Two joints of a robot arm need the same link between servo motor and reducer. All positions are in mm from the collar on the motor shaft.

- Motor shaft: 22 diameter, ending at 47, with an M6 thread in its end. Key 6 wide, from 6 to 38.
- Reducer input: a toothed bore, 17 teeth, module 1.5, 20°, to be engaged from 72 to 86. The way to it is 40 wide.
- A 35 × 52 × 7 lip seal at 0 to 7 runs on this part and keeps the reducer's grease from the motor. Grease must not pass through the part's bore either.
- Peak torque 17 N m, in both directions; up to 3,750 rpm.
- It must come off the shaft for service.
- Yearly need: 600.

One piece does three jobs: hub, seal land and teeth. It is turned from 16MnCr5, hobbed and case hardened, which gives hard teeth and a hard land. The bore and the 35 mm land are then ground true to the pitch circle. At 3,750 rpm the land runs at 6.9 m/s.

The 22 mm bore stops at 49 mm, just past the shaft's end. An M6 screw, sunk in from the toothed end, pulls the hub onto the collar, and a sealing washer under its head can close the bore. The keyway is therefore blind, so a 29 mm groove, 4 mm wide, gives the slotting tool its run-out.

Behind the teeth the part narrows to 21 mm, below their 21.75 mm root, so the hob runs clear. Where the 11 mm screw bore meets this neck, 17 N m gives about 10 MPa of shear.

The part in CadQuery (millimetres):

```python
"""Input pinion."""

import math
import cadquery as cq

LEAD = 0.5
BACKLASH = 0.05

# The servo shaft and its key (DIN 6885)
SHAFT = 22
KEY = 6
HUB_KEYWAY = 13.8

INPUT_SEAL_D = 35
INPUT_RELIEF_D = 21
INPUT_PINION_L = 86
MODULE, TEETH, WIDTH = 1.5, 17, 14
PINION_HUB_L = 54
PINION_BORE_L = 49
PINION_KEY_L = 41
PINION_SCREW_Z = 66
SCREW_CLEAR_D = 6.6
SCREW_SINK_D = 11
KEY_RUN_OUT = (29, 4)                       # diameter and width of the groove in which a blind keyway ends


def polar(radius, angle):
    return radius * math.cos(math.radians(angle)), radius * math.sin(math.radians(angle))


def spur(plane, module, teeth, backlash=BACKLASH, addendum=1.0, dedendum=1.25):
    """Draws an involute outline, 20 degrees, with a tooth on +X."""
    pitch = module * teeth / 2
    base, tip, root = pitch * math.cos(math.radians(20)), pitch + addendum * module, pitch - dedendum * module

    def involute(r):
        a = math.acos(min(base / r, 1))
        return math.tan(a) - a

    def half(r):
        return math.degrees((math.pi / 2 - backlash) * module / (2 * pitch) + involute(pitch) - involute(r))

    start = max(base, root + 0.3 * module)
    middle = (start + tip) / 2
    gap = 360 / teeth
    foot = min(half(start) + math.degrees(0.15 * module / root), 0.45 * gap)

    outline = plane.moveTo(*polar(root, foot - gap))
    for k in range(teeth):
        at = k * gap
        outline = (
            outline
            .lineTo(*polar(root, at - foot))
            .lineTo(*polar(start, at - half(start)))
            .threePointArc(polar(middle, at - half(middle)), polar(tip, at - half(tip)))
            .threePointArc(polar(tip, at), polar(tip, at + half(tip)))
            .threePointArc(polar(middle, at + half(middle)), polar(start, at + half(start)))
            .lineTo(*polar(root, at + foot))
        )
    return outline.close()


# Half section (radius, height), with the outer corners broken by a lead-in
hub_r, relief_r, tip_r = INPUT_SEAL_D / 2, INPUT_RELIEF_D / 2, MODULE * (TEETH + 2) / 2
bore_r, clear_r, sink_r = SHAFT / 2, SCREW_CLEAR_D / 2, SCREW_SINK_D / 2
teeth_z = INPUT_PINION_L - WIDTH

outside = [
    (hub_r - LEAD, 0),
    (hub_r, LEAD),
    (hub_r, PINION_HUB_L - LEAD),
    (hub_r - LEAD, PINION_HUB_L),
    (relief_r, PINION_HUB_L),
    (relief_r, teeth_z),
    (tip_r - LEAD, teeth_z),
    (tip_r, teeth_z + LEAD),
    (tip_r, INPUT_PINION_L - LEAD),
    (tip_r - LEAD, INPUT_PINION_L),
]
inside = [
    (bore_r + LEAD, 0),
    (bore_r, LEAD),
    (bore_r, PINION_BORE_L),
    (clear_r + LEAD, PINION_BORE_L),
    (clear_r, PINION_BORE_L + LEAD),
    (clear_r, PINION_SCREW_Z - LEAD),
    (clear_r + LEAD, PINION_SCREW_Z),
    (sink_r, PINION_SCREW_Z),
    (sink_r, INPUT_PINION_L - LEAD),
    (sink_r + LEAD, INPUT_PINION_L),
]
blank = (
    cq.Workplane("XZ")
    .polyline(outside + inside[::-1])
    .close()
    .revolve(360, (0, 0, 0), (0, 1, 0))
)

# Tooth gaps
gaps = spur(
    cq.Workplane("XY", origin=(0, 0, teeth_z)).circle(MODULE * (TEETH + 4) / 2),
    MODULE, TEETH, addendum=1.02,
).extrude(WIDTH)

# Blind keyway, toward +X, and its run-out groove
run_out = (
    cq.Workplane("XY", origin=(0, 0, PINION_KEY_L))
    .circle(KEY_RUN_OUT[0] / 2)
    .extrude(KEY_RUN_OUT[1])
)
keyway = cq.Workplane("XY").box(HUB_KEYWAY, KEY + 0.02, PINION_KEY_L, centered=(False, True, False))

result = blank.cut(gaps).cut(run_out).cut(keyway)
```
